On the deck of a welding positioner's cradle, a 19-tooth pinion drives a slewing ring under the turning table. The teeth need a fence against slag, spatter and fingers, one that also keeps the grease in.

Datum: the ring's centre and the deck's top. The ring is 689 mm over its teeth, which stand from 6 to 66 mm above the deck. The pinion's centre is 396 mm out; it is 126 mm over its teeth and comes up through a 160 mm hole in the deck. The table's underside turns 72 mm above the deck. Slag drops through the table at 500 mm from the centre and beyond, and must land outside.

The ring's teeth are greased through an M6 nipple with a 5.5 mm thread, reached from the side 63° round from the pinion. The fence must stand a dropped tool. Forty a year.

The fence follows both gears: a strip of S235, laser-cut, rolled round the ring and the pinion with straight runs between, closed by one weld and welded to the deck.

Round the ring its inner radius is 352 mm, about 7.5 mm off the teeth. Round the pinion it is 86 mm, because the deck's hole has a radius of 80 and the strip needs deck to stand on. The outside then reaches 488 mm from the ring's centre, so falling slag misses it.

It is 65 mm high. That hides all but the last millimetre of the ring's teeth and leaves 7 mm under the table for the plate to turn freely.

At 6 mm thick the strip takes the nipple's whole thread without a boss, and a dropped tool won't push it into the teeth. The nipple's hole is 36 mm above the deck, level with the middle of the tooth face.

The part in CadQuery (millimetres):

```python
"""Gear guard. The pinion lies on the x axis."""

import math
import cadquery as cq

MODULE = 6
RING_TEETH = 112
RING_SHIFT = 0.5
TURN_TEETH = 19
RING_H = 80
REGISTER = 4
GUARD_R, GUARD_NOSE_R, GUARD_T, GUARD_H = 352, 86, 6, 65
GUARD_PORT_ANGLE = 90
TURN_ANGLE, TURN_CENTRES = 27, MODULE * ((RING_TEETH + TURN_TEETH) / 2 + RING_SHIFT)


def polar(radius, angle):
    return radius * math.cos(math.radians(angle)), radius * math.sin(math.radians(angle))


GUARD_PORT = cq.Plane(
    origin=(0, 0, RING_H / 2 - REGISTER),
    xDir=(0, 0, 1),
    normal=(*polar(1, GUARD_PORT_ANGLE - TURN_ANGLE), 0),
)
GUARD_ANGLE = math.degrees(math.acos((GUARD_R - GUARD_NOSE_R) / TURN_CENTRES))  # where the straight sides meet the arcs


def guard_body(out):
    (x, y), (u, v) = polar(GUARD_R + out, GUARD_ANGLE), polar(GUARD_NOSE_R + out, GUARD_ANGLE)
    return (
        cq.Workplane("XY")
        .moveTo(x, y)
        .threePointArc((-GUARD_R - out, 0), (x, -y))
        .lineTo(TURN_CENTRES + u, -v)
        .threePointArc((TURN_CENTRES + GUARD_NOSE_R + out, 0), (TURN_CENTRES + u, v))
        .close()
        .extrude(GUARD_H)
    )


# M6 for the grease nipple
port = cq.Workplane(GUARD_PORT).workplane(offset=GUARD_R - GUARD_T).circle(3).extrude(3 * GUARD_T)

guard = guard_body(GUARD_T).cut(guard_body(0)).cut(port)

result = guard
```
